On a mobile welding robot the hand-held teach pendant travels upright on a steel shelf inside a cabinet, and something must keep it there. The pendant's lower end is a block of 190 × 60 mm. It stands 290 mm high, weighs 1.1 kg, and its cable leaves at the top. The shelf is flat, 4 mm thick and open to welding, and about 90 mm are free above the pendant for lifting it out. The vehicle has no springs, so reckon with a sideways jolt equal to the pendant's weight. The operator takes the pendant out and puts it back many times a day, often with gloves on. Sixty vehicles a year are built.

The pendant needs an open box that it drops into by its own weight, with no catch to work in gloves.

- **Form:** one blank of 2 mm DC01 is laser-cut, and its four walls are bent up from the floor. The pocket is then welded to the shelf.
- **Fit:** inside it measures 193 × 63 mm, 1.5 mm more than the pendant on every side. That leaves room for the powder coat and an easy entry.
- **Height:** the walls stand 45 mm, so the pendant clears them well within the 90 mm above it. A sideways jolt of 11 N at half the pendant's height is held by about 36 N at the wall's edge, which 2 mm sheet takes easily.

Higher walls would lower that force and let the pendant lean less, but 36 N is little already, and every lift would be longer. The walls' cut edges and upper corners, which hands and pendant touch, are rounded by 0.5 mm. The laser leaves them sharp, and powder coating draws thin on a sharp edge and does not blunt it. They are rounded on the flat blank, where a machine reaches them all from both faces.

CAD program (build123d, mm):

```python
"""Pendant pocket."""

import math
from functools import cache
from build123d import *

SHEET = 2
PENDANT = (190, 60, 290)
UP = (0, 0, 1)


def shape(points):
    """A sketch from its corners (u, v) or (u, v, radius)."""
    edges, ends = [], []
    for before, here, after in zip([points[-1], *points], points, [*points[1:], points[0]]):
        p = Vector(*here[:2])
        if len(here) > 2 and here[2]:
            a, b = (Vector(*before[:2]) - p).normalized(), (Vector(*after[:2]) - p).normalized()
            half = math.radians(a.get_angle(b)) / 2
            ends.append((p + a * (here[2] / math.tan(half)), p + (a + b).normalized() * (here[2] / math.sin(half) - here[2]), p + b * (here[2] / math.tan(half))))
        else:
            ends.append((p,))
    for here, after in zip(ends, [*ends[1:], ends[0]]):
        if len(here) == 3:
            edges.append(Edge.make_three_point_arc(*here))
        if (after[0] - here[-1]).length > 1e-6:
            edges.append(Edge.make_line(here[-1], after[0]))
    return Face(Wire(edges))


def folded(t, inside, *panels, r=None, seam=0.2):
    """Sheet metal from the corners of its flat faces. The metal lies on the side of the first face that inside points to.
    Each further face is bent from the first earlier one along whose edge it lies; other edges that meet are seams."""
    r = r or t
    loops = [[Vector(*p[:3]) for p in panel] for panel in panels]
    radii = [[p[3] if len(p) > 3 else 0 for p in panel] for panel in panels]
    sides = lambda k: list(zip(loops[k], [*loops[k][1:], loops[k][0]]))
    normal = lambda k: sum((a.cross(b) for a, b in sides(k)), Vector()).normalized()

    def meeting(j, k):
        for m, (a, b) in enumerate(sides(j)):
            u = (b - a).normalized()
            for n, (c, d) in enumerate(sides(k)):
                low, high = sorted(((c - a).dot(u), (d - a).dot(u)))
                if max((c - a).cross(u).length, (d - a).cross(u).length) < 0.01 and min(high, (b - a).length) - max(low, 0) > 1:
                    return m, n, (d - c).dot(u) > 0

    if normal(0).dot(Vector(inside)) > 0:
        loops[0].reverse(), radii[0].reverse()
    back, folds = [[0] * len(loop) for loop in loops], []
    for k in range(1, len(loops)):
        parent, *seams = [j for j in range(k) if meeting(j, k)]
        if meeting(parent, k)[2]:
            loops[k].reverse(), radii[k].reverse()
        for j in (parent, *seams):
            m, n, _ = meeting(j, k)
            a, b = sides(j)[m]
            angle, outer = math.radians(normal(j).get_angle(normal(k))), normal(j).cross(normal(k)).dot(b - a) > 0
            back[j][m] = back[k][n] = (r + t * outer) * math.tan(angle / 2) if j == parent else t * outer * math.tan(angle / 2) + seam
            if j == parent:
                folds.append((j, m, k, n, angle, outer))
    solids, trimmed = [], []
    for k in range(len(loops)):
        n, lines = normal(k), [(a, (b - a).normalized()) for a, b in sides(k)]
        lines = [(a + n.cross(u) * s, u) for (a, u), s in zip(lines, back[k])]
        trimmed.append([a + u * ((b - a).cross(v).dot(n) / u.cross(v).dot(n)) for (a, u), (b, v) in zip([lines[-1], *lines], lines)])
        flat = Plane(loops[k][0], x_dir=lines[0][1], z_dir=n)
        solids.append(Solid.extrude(flat * shape([(*tuple(flat.to_local_coords(p))[:2], q) for p, q in zip(trimmed[k], radii[k])]), n * -t))
    for j, m, k, n, angle, outer in folds:
        a, b = trimmed[j][m], trimmed[j][(m + 1) % len(trimmed[j])]
        u, out = (b - a).normalized(), normal(j)
        low, high = sorted((trimmed[k][i % len(trimmed[k])] - a).dot(u) for i in (n, n + 1))
        a, b = a + u * max(low, 0), a + u * min(high, (b - a).length)
        edge = Face(Wire.make_polygon([a, b, b - out * t, a - out * t]))
        solids.append(Solid.revolve(edge, math.degrees(angle), Axis(a - out * (r + t), u) if outer else Axis(a + out * r, -u)))
    add(solids[0].fuse(*solids[1:], tol=1e-4) if folds else solids[0])


def at_z(z, points):
    return [(*p[:2], z, *p[2:]) for p in points]


def corners(u0, u1, v0, v1):
    return [(u0, v0), (u1, v0), (u1, v1), (u0, v1)]


def run(line, lay, a, b):
    """The faces of a bent strip: a line of points, drawn from a to b along the axis of lay (here at_z)."""
    return [[*lay(a, [p, q]), *lay(b, [q, p])] for p, q in zip(line, line[1:])]


@cache
def make_pendant_pocket():
    a, b = (v / 2 + SHEET + 1.5 for v in PENDANT[:2])
    outline = corners(-a, a, -b, b)
    with BuildPart() as part:
        folded(SHEET, UP, at_z(0, outline), *run([*outline, outline[0]], at_z, 0, 45))
        fillet(part.edges().filter_by(lambda e: e.center().Z > 5), 0.5)  # the walls' cut edges, which all lie above the bends
    return part.part


result = make_pendant_pocket()
```
